- Closes the service opening under a robot's cast base, against dust and fingers. It comes off when the motor inside needs attention.
- Datum: the arm's axis, x toward the connector, z = 0 at the plane of the feet.
- The opening runs from x = −58 to 93 and y = −46 to 46. The motor's tail hangs over it, down to z = 4.
- Around it is a cross-shaped recess, 3.5 mm deep, with two arms 102 mm wide, along x and y. The base stands on the four corners outside this recess, on a flat steel plate that nothing else may touch.
- M3 threads in the recess floor: (−64, 0), (±38, ±53).
- A sunk screw head at (26, 53) should be covered.
- No load but its own weight and the push of loose leads.
- Oil mist is possible. Yearly need: 400.

Nothing may stand below the feet, so the plate and its screws must fit within 3.5 mm. A 3 mm sheet of S235 leaves 0.5 mm clear and still has depth for countersunk M3 heads. Its top lies at z = 3.5, 0.5 mm under the motor, so it is flat, with no lip or rib that enters the opening. The holes are 3.4 mm, sunk to 6.9 at 90°, which puts the heads below the surface.

The outline is two overlapping rectangles. One, 166 x 100, covers the opening from x = −70 to 96 and has 1 mm of play on each side in the recess. The other, 94 x 120, reaches y = ±60. It carries the four outer screws and covers the sunk head at (26, 53).

A laser cuts the outline. The holes are then drilled and countersunk in a jig, because the countersinks need a tool anyway. Zinc, 8 µm thick, guards the steel against damp.

The plate lies metal to metal, without a seal. It stops dust and fingers, but not liquid.

The model, in CadQuery:

```python
"""Bottom plate. z = 0 is its underside, where the screws are sunk; fitted, it lies 0.5 above the plane of the feet."""

import cadquery as cq

CLEAR = {3: 3.4, 4: 4.5, 5: 5.5, 6: 6.6, 8: 9, 10: 11}
RELIEF_W = 102
HATCH_X = (-58, 93)
HATCH_SCREWS = [(-64, 0), *((x, y) for x in (-38, 38) for y in (-53, 53))]
BOTTOM_T, SINK_D = 3, 6.9


def bottom_plate_blank():
    tongue = (
        cq.Workplane("XY")
        .center(sum(HATCH_X) / 2 - 4.5, 0)
        .rect(HATCH_X[1] - HATCH_X[0] + 15, RELIEF_W - 2)
        .extrude(BOTTOM_T)
        .edges("|Z")
        .fillet(8)
    )
    middle = (
        cq.Workplane("XY")
        .rect(RELIEF_W - 8, 120)
        .extrude(BOTTOM_T)
        .edges("|Z")
        .fillet(6)
    )
    return tongue.union(middle)


plate = (
    bottom_plate_blank()
    .faces("<Z")
    .workplane(origin=(0, 0, 0))
    .pushPoints(HATCH_SCREWS)
    .cskHole(CLEAR[3], SINK_D, 90)
)

result = plate
```
